- Closes the front of an electric actuator's tube and guides the sleeve that its piston rod runs in.
- Datum: the tube's front end face, positive into the tube.
- Tube: M76 x 1 internal thread from 0 to 8.5; 75 mm bore from 10.8.
- A liner's front face lies at 11. The cap seats there and squeezes a 72 x 1.5 O-ring in the corner at the 75 bore.
- Sleeve: body 21.93 mm, sealed by its own O-ring; nose 19.9 mm, which passes out through the cap. The body's front shoulder rests at 4.8 and must be stopped at -2.
- A spring-loaded ring, 20.2 x 26 mm, rests against the cap at 14.5 with up to 84 N.
- Worst load: 2,000 N outward from the sleeve's shoulder.
- Slack wires, some of them at 400 V, lie behind the cap and want room. The tube is earthed, and must earth the cap through the thread.
- It comes off from outside with a hand tool, over a 19.5 mm collar, and stands at most 5 mm ahead of the tube.
- Dust and splashes; 1,500 a year.

Everything here is concentric, so I turn it from 6061-T6 and anodise it, with the M76 thread masked: the anodised layer insulates, and the cap gets its earth from the tube through bare metal there. The sleeve runs in a 22 mm bore, 16.5 long, which ends at a lip 2 mm thick with a 20 mm hole. That hole lets the nose and the 19.5 collar through and stops the body. At 2,000 N the lip shears at 2,000 / (pi x 22 x 2) = 14 MPa.

There is no flange. The cap screws in until its rear face meets the liner, so the same face also squeezes the O-ring. Behind the thread the outside drops to 74.7 to enter the 75 bore.

A hub of 28 mm carries the guide bore back to 14.5, where its end face supports the spring's ring. Around the hub a recess 5 deep, out to 65 mm, gives the wires room and leaves a 7 mm web outside the boss. Two 4 mm blind holes on a 56 mm circle take a face spanner without opening a leak path.

CAD program (FreeCAD, mm):

```python
"""Front cap. Z = 0 is its front face, 4 mm ahead of the tube's end face; Z runs into the tube."""

import math
import FreeCAD as App
import Part
from FreeCAD import Vector

CAP_THREAD_D = 76
FRONT_CAP_L = 15
CAP_HUB_L, CAP_SPIGOT_D, CAP_SPIGOT_L = 18.5, 74.7, 2
BOSS_D, BOSS_L = 40, 3
NOSE_D, LIP_L, GUIDE_D = 20, 2, 22
RECESS_HUB_D, RECESS_D, RECESS_DEPTH, RECESS_BEVEL, RECESS_FILLET = 28, 65, 5, 2, 1
SPANNER_HOLE_D, SPANNER_HOLE_DEPTH, SPANNER_CIRCLE = 4, 3, 56  # for a face spanner
CAP_THREAD_END = FRONT_CAP_L - CAP_SPIGOT_L
FRONT_CAP_OUTSIDE = [
    (BOSS_D, 0, 0.4), (BOSS_D, BOSS_L), (CAP_THREAD_D, BOSS_L, 0.8), (CAP_THREAD_D, CAP_THREAD_END - 0.65), (CAP_SPIGOT_D, CAP_THREAD_END),
    (CAP_SPIGOT_D, FRONT_CAP_L, 0.2), (RECESS_HUB_D, FRONT_CAP_L), (RECESS_HUB_D, CAP_HUB_L, 0.4)]
FRONT_CAP_INSIDE = [(NOSE_D, 0, 0.3), (NOSE_D, LIP_L, 0.3), (GUIDE_D, LIP_L), (GUIDE_D, CAP_HUB_L, 0.4)]


def chamfered(contour, inside=False):
    """A contour's (diameter, z) points with its chamfers cut; its ends run into the faces."""
    step = 2 if inside else -2
    run = [(contour[0][0] + step, contour[0][1]), *contour, (contour[-1][0] + step, contour[-1][1])]
    points = []
    for before, (d, z, *size), after in zip(run, run[1:], run[2:]):
        for near in (before, after) if size else ():
            share = size[0] / math.hypot((near[0] - d) / 2, near[1] - z)
            points.append((d + (near[0] - d) * share, z + (near[1] - z) * share))
        if not size:
            points.append((d, z))
    return points


def half_section(outside, inside):
    """The face between two contours, to revolve about Z."""
    points = [Vector(d / 2, 0, z) for d, z in chamfered(outside) + chamfered(inside, True)[::-1]]
    return Part.Face(Part.makePolygon(points + points[:1]))


def revolved(face):
    """The solid of a half section turned about Z."""
    return face.revolve(Vector(0, 0, 0), Vector(0, 0, 1), 360)


def drilled_section(d, depth):
    """A blind hole from z = 0 with its 118 degree point."""
    return half_section([(d, 0), (d, depth)], [(0, 0), (0, depth + 0.3 * d)])


def rings(shape, *corners):
    """The circular edges of a revolved part that lie nearest to the given (diameter, z) corners."""
    circles = [e for e in shape.Edges if isinstance(e.Curve, Part.Circle)]
    return [min(circles, key=lambda e: math.hypot(e.Curve.Radius - d / 2, e.Curve.Center.z - z)) for d, z in corners]


floor = FRONT_CAP_L - RECESS_DEPTH
cap = revolved(half_section(FRONT_CAP_OUTSIDE, FRONT_CAP_INSIDE))
recess = [(RECESS_D, floor), (RECESS_D, FRONT_CAP_L - RECESS_BEVEL), (RECESS_D + 2 * RECESS_BEVEL, FRONT_CAP_L)]
cap = cap.cut(revolved(half_section(recess, [(RECESS_HUB_D, floor), (RECESS_HUB_D, FRONT_CAP_L)]))).removeSplitter()
cap = cap.makeFillet(RECESS_FILLET, rings(cap, (RECESS_HUB_D, floor), (RECESS_D, floor)))
for side in (-1, 1):
    hole = revolved(drilled_section(SPANNER_HOLE_D, SPANNER_HOLE_DEPTH))
    cap = cap.cut(hole.translated(Vector(0, side * SPANNER_CIRCLE / 2, BOSS_L)))

result = cap
Part.show(result)
```
